A mower's rotor carries 20 swinging hammers, each on a bolt between two ears that stand on the rotor's tube. Design the ear; with 40 a machine we need 6000 a year.

All radii are from the rotor's axis. The tube is 127 mm outside. The M12 bolt lies at 88, parallel to the axis, and clamps a steel bush 20 across and 38 long between the two ears' inner faces. The hammer swings on that bush. Neighbouring hammers are 66 apart along the rotor, and each pair of ears may take up 60 of that.

The rotor runs at 3000 rpm. A hammer weighs 0.65 kg with its centre of mass at 120, and bolt and bush weigh 0.15 kg together. Stones and stumps knock the hammers back and sideways.

At 3000 rpm the hammer pulls 0.65 × 0.12 × 314² = 7.7 kN, and bolt and bush add 1.3. Each ear therefore holds 4.5 kN, all day. At the bolt hole the ear is 40 wide with 27.6 × 10 mm of metal left, so the stress is about 16 MPa. The large margin is for blows.

The ear is laser-cut from 10 mm S355, a weldable steel. At 6000 a year one flat outline that needs no machining keeps it cheap. Two ears and the bush make 58 along the rotor, within the 60 allowed.

The foot is cut to the tube's 63.5 radius, so it sits without a gap and points straight out from the tube. It is about 61 wide, against 40 at the bolt hole, because blows on the hammer tip the ear about its weld. The hole is 12.4, close on the M12 bolt.

The model, in OpenSCAD:

```openscad
// Flail lug. About the rotor's axis.

$fn = 96;

ROTOR_TUBE = [127, 6];
FLAIL_R = 88;
LUG_T = 10;

// The band that runs round circles [x, y, radius].
module wrap(circles) {
    hull()
        for (c = circles)
            translate([c[0], c[1]])
                circle(r = c[2]);
}

// Lug
linear_extrude(height = LUG_T, center = true)
    difference() {
        wrap([[FLAIL_R, 0, 19], [50, 24, 8], [50, -24, 8]]);
        circle(d = ROTOR_TUBE[0], $fn = 360);
        translate([FLAIL_R, 0])
            circle(d = 12.4);
    }
```
